- One of four legs under a small drone; it joins the deck to a skid tube.
- Datum: x outward from the aircraft's centreline, z up from the ground, y along the skid.
- Above: flat deck underside at z = 156, with captive M3 nuts on its top face at x = 35 and 46; thread ends 3.1 mm above the underside.
- Below: an 8 mm tube along y, axis at x = 116, z = 9.5. It is slid in lengthwise, then must not creep, and must come out again for repairs.
- An 8 mm payload bar runs along y at x = 26, z = 137. Keep x below 55 free under z = 125 for the payload.
- Landing: 25 N upward at the tube.
- Outdoors; a wearing part that the operator replaces, so cheap.
- 12,000 a year.

The load is small but its lever is long: 25 N acts 61 mm outside the seat's outer edge. The inner screw, 20 mm inside that edge, feels 25 × 61 / 20 = 76 N, which M3 carries easily.

At this volume a cheap moulding suits, so I use ABS, parted at the mid-plane with 1 degree of draft each way. The leg bows outward round the payload. Two strands 3.6 mm thick and 10 mm deep, joined by three struts, put material at the edges, where bending needs it, and keep walls thin for moulding.

Two 7.4 mm bosses run down through the leg to its underside, so M3 screws 20 and 25 mm long can be reached from below.

The foot is an eye, 14 mm across and long, with an 8.05 mm bore. A 1.5 mm slit above it is closed by a 2.9 mm tapping screw: slack, the tube slides; tight, it is held.

CAD program (FreeCAD, mm):

```python
"""Leg."""

import math
import FreeCAD as App
import Part
from FreeCAD import Vector

BOTTOM_Z = 156  # underside of the bottom plate above the ground
PLATE_T = 1.6
DRAFT = 1
LEAD_IN = 0.4  # chamfer at the mouths of bores

X, Y, Z = Vector(1, 0, 0), Vector(0, 1, 0), Vector(0, 0, 1)


def both_ways(section, depth, draft):
    """An upright outline carried to both sides of y = 0, narrowing away from there.

    section(inset) gives the outline's wire in XY, drawn in by inset.
    """
    inset = depth / 2 * math.tan(math.radians(draft))
    far = section(inset).translated(Vector(0, 0, depth / 2))
    half = Part.makeLoft([section(0), far], True, True)
    return half.fuse(half.mirror(Vector(), Z)).rotated(Vector(), X, 90)


def cored(d, depth, mouth_at, way, lead_in=0, draft=0.6):
    """A core pin's hole from its mouth inward, d across at its far end."""
    mouth = d / 2 + (depth - lead_in) * math.tan(math.radians(draft))
    hole = Part.makeCone(mouth, d / 2, depth - lead_in, mouth_at + way * lead_in, way)
    if lead_in:
        hole = hole.fuse(Part.makeCone(mouth + lead_in, mouth, lead_in, mouth_at, way))
    return hole


NUT_H = 1.5
SKID_X, SKID_Z = 116, 9.5
LEG_DEPTH = 10
STRAND_T = 3.6
LEG_SCREWS = {"Inner": (35, 20), "Outer": (46, 25)}
SCREW_BEYOND = PLATE_T + NUT_H + 0.4  # of their length, through plate and nut
LEG_OUTER = [(54, BOTTOM_Z + 0.5), (84, 133), (106, 96), (SKID_X + 5.5, SKID_Z + 4)]
LEG_INNER = [(25, 145), (62, 126), (90, 90), (SKID_X - 5.5, SKID_Z + 4)]
LEG_STRUTS = [(70, 135, 50), (93, 104, 28), (108, 66, 14)]  # x, z, degrees
WINDOW_R = 1  # corners of the windows
EYE_D, EYE_L, EYE_BORE, SLIT_W = 14, 14, 8.05, 1.5
CLAMP_Z, CLAMP_FROM, CLAMP_TO = 19, SKID_X - 10, SKID_X + 6
BOSS_D, CLEAR_D = 7.4, 3.2  # for M3
CLAMP_BOSS_D, PILOT_D = 5.8, 2.2  # for a 2.9 mm tapping screw


def leg_sides(inset):
    """The band between the leg's outer and inner curves, running on past both ends."""
    arcs = []
    for (a, b, c, d), grow in ((LEG_OUTER, -inset), (LEG_INNER, inset)):
        upper = Part.Circle(Vector(*a), Vector(*b), Vector(*c))
        joint = Vector(*c)
        chord = Vector(*d) - joint
        inward = (upper.Center - joint).normalize()
        # the lower arc is tangent to the upper one at their joint
        radius = chord.dot(chord) / (2 * inward.dot(chord))
        angle = math.degrees(math.atan2(-inward.y, -inward.x))
        arcs.append((
            Part.makeCircle(radius + grow, joint + inward * radius, Z, 0, angle),
            Part.makeCircle(upper.Radius + grow, upper.Center, Z, angle, 90),
        ))
    (outer_low, outer_up), (inner_low, inner_up) = arcs
    top = Part.makeLine(outer_up.valueAt(outer_up.LastParameter), inner_up.valueAt(inner_up.LastParameter))
    foot = Part.makeLine(inner_low.valueAt(inner_low.FirstParameter), outer_low.valueAt(outer_low.FirstParameter))
    return Part.Wire([outer_low, outer_up, top, inner_up, inner_low, foot])


def leg_ends(inset):
    """The rectangle that ends the band at the top, at the left and at the foot."""
    x0, x1 = LEG_INNER[0][0] + inset, SKID_X + 34 - inset
    z0, z1 = LEG_OUTER[-1][1] + inset, LEG_OUTER[0][1] - inset
    return Part.makePolygon([Vector(x0, z0), Vector(x1, z0), Vector(x1, z1), Vector(x0, z1), Vector(x0, z0)])


def window_cores():
    """The windows between the struts, smaller all round by their corner radius."""
    inset = STRAND_T + WINDOW_R
    cores = Part.Face(leg_sides(inset)).common(Part.Face(leg_ends(inset)))
    width = STRAND_T - 0.6 + 2 * WINDOW_R
    bars = []
    for x, z, angle in LEG_STRUTS:
        bar = Part.makePlane(40, width, Vector(-20, -width / 2, 0))
        bars.append(bar.rotated(Vector(), Z, angle).translated(Vector(x, z, 0)))
    top = CLAMP_Z + 7 + WINDOW_R
    bars.append(Part.makePlane(40, 2 * top, Vector(SKID_X - 20, -top, 0)))
    return cores.cut(bars).Faces


def slit_outline(inset):
    half = SLIT_W / 2 - inset
    corners = [
        Vector(SKID_X - half, SKID_Z),
        Vector(SKID_X + half, SKID_Z),
        Vector(SKID_X + half - 0.3, CLAMP_Z + 9),
        Vector(SKID_X - half - 0.3, CLAMP_Z + 9),
    ]
    return Part.makePolygon(corners + corners[:1])


def seat_hole(x, screw_l):
    """Through its boss, for a screw that goes up into a nut on the bottom plate."""
    return cored(CLEAR_D, screw_l - SCREW_BEYOND + 1, Vector(x, 0, BOTTOM_Z), -Z, draft=0.5)


def clamp_hole():
    """Clear of the screw as far as the slit, and its pilot beyond."""
    mouth_at = Vector(CLAMP_TO, 0, CLAMP_Z)
    clear = cored(CLEAR_D, CLAMP_TO - SKID_X, mouth_at, -X)
    return clear.fuse(cored(PILOT_D, CLAMP_TO - CLAMP_FROM - 1.5, mouth_at, -X))


def make_leg():
    leg = both_ways(leg_sides, LEG_DEPTH, DRAFT).common(both_ways(leg_ends, LEG_DEPTH, DRAFT))
    for core in window_cores():
        window = both_ways(lambda inset: core.makeOffset2D(WINDOW_R - inset).Wires[0], LEG_DEPTH + 1, -DRAFT)
        leg = leg.cut(window)

    eye_end = Vector(SKID_X, -EYE_L / 2, SKID_Z)
    eye = Part.makeCone(EYE_D / 2 - 0.2, EYE_D / 2, EYE_L / 2, eye_end, Y)
    leg = leg.fuse(eye.fuse(eye.mirror(Vector(), Y)))

    for x, screw_l in LEG_SCREWS.values():
        boss = Part.makeCylinder(BOSS_D / 2, screw_l - SCREW_BEYOND, Vector(x, 0, BOTTOM_Z), -Z)
        leg = leg.fuse(boss).cut(seat_hole(x, screw_l))
    leg = leg.cut(Part.makeBox(200, 40, 10, Vector(-20, -20, BOTTOM_Z)))

    leg = leg.fuse(Part.makeCylinder(CLAMP_BOSS_D / 2, SKID_X - CLAMP_FROM - 2, Vector(CLAMP_FROM, 0, CLAMP_Z), X))
    leg = leg.fuse(Part.makeCylinder(CLAMP_BOSS_D / 2, 3, Vector(CLAMP_TO - 3, 0, CLAMP_Z), X))
    leg = leg.removeSplitter()

    bore = cored(EYE_BORE, EYE_L / 2, eye_end, Y, LEAD_IN)
    leg = leg.cut(bore).cut(bore.mirror(Vector(), Y))
    leg = leg.cut(both_ways(slit_outline, EYE_L + 1, -DRAFT))
    leg = leg.cut(clamp_hole())
    return leg.removeSplitter()


result = make_leg()
Part.show(result)
```
